At the foot of a small boat-type rudder, a collar on the shaft passes the shaft's upward push into the blade's foot, so that the pins in the plastic blade do not take it.

Heights run along the shaft from its linkage:
- Shaft: stainless steel 316, 4.96 mm across, with a 2 mm cross hole at 46 mm for a pin 2 mm across and 8 mm long.
- Rudder: 9 mm thick; its foot rests at 56 mm.
- Below: a fixed shoe, whose top slopes at 25° to the collar's end. On the shaft's axis it reaches 30.9 mm.
- Around: the fixed fin in front and the rudder behind leave 10.6 mm.
- The collar turns with the shaft, ±25°, and may touch neither fin nor shoe.
- Load: the linkage pushes the shaft up along its axis with up to 35 N.
- Always in sea water, unpainted.
- 40 a year.

At 35 N the pin's two sections see 35 / 6.3 = 6 MPa, so corrosion and clearance decide. I use 316, the same steel as the shaft, so the two make no galvanic pair. In sea water 316 can still pit in the narrow gap between them, so the gap is filled with waterproof grease at assembly, and shaft and collar are checked for pits whenever the rudder is off. It is turned from bar.

The outside is 9 mm, flush with the rudder's thickness. That leaves 0.8 mm to the fin and covers the 8 mm pin, with 0.5 mm over at each end.

The top must stand at 56 mm under the rudder. The bottom could go lower, but the shoe slopes, and the collar's edge comes nearest to it. Ending at 34 mm leaves about 1.1 mm there, measured upright. So the collar is 22 mm long.

The bore is 5 mm, an easy slide on the shaft. One 2 mm hole goes right across, 12 mm from the lower end, in line with the shaft's. The edges are broken by 0.4 mm.

CAD program (FreeCAD, mm):

```python
"""Rudder collar. Pinned to the stock; the rudder's nose stands on it.

Z runs up the shaft; z = 0 is the collar's lower end, 34 mm up from the linkage.
"""

import FreeCAD as App
import Part
from FreeCAD import Vector

EDGE = 0.4                                  # lead-in on turned edges
SMALL_SHAFT = 5
FIN_T = 9
STOCK_COLLAR = (34, 56)
STOCK_PINS = (46, 76, 130, 165)
RUDDER_PIN_D = 2


def drilled(shape, d, depth, place, way):
    """A hole through the shape from a place on its face, which looks the given way."""
    hole = Part.makeCylinder(d / 2, depth + 2, place + way, way * -1)
    return shape.cut(hole)


start, end = STOCK_COLLAR
collar = Part.makeCylinder(FIN_T / 2, end - start).cut(Part.makeCylinder(SMALL_SHAFT / 2, end - start))
collar = collar.makeChamfer(EDGE, [e for e in collar.Edges if isinstance(e.Curve, Part.Circle)])
collar = drilled(collar, RUDDER_PIN_D, FIN_T, Vector(0, FIN_T / 2, STOCK_PINS[0] - start), Vector(0, 1, 0))

result = collar
Part.show(result)
```
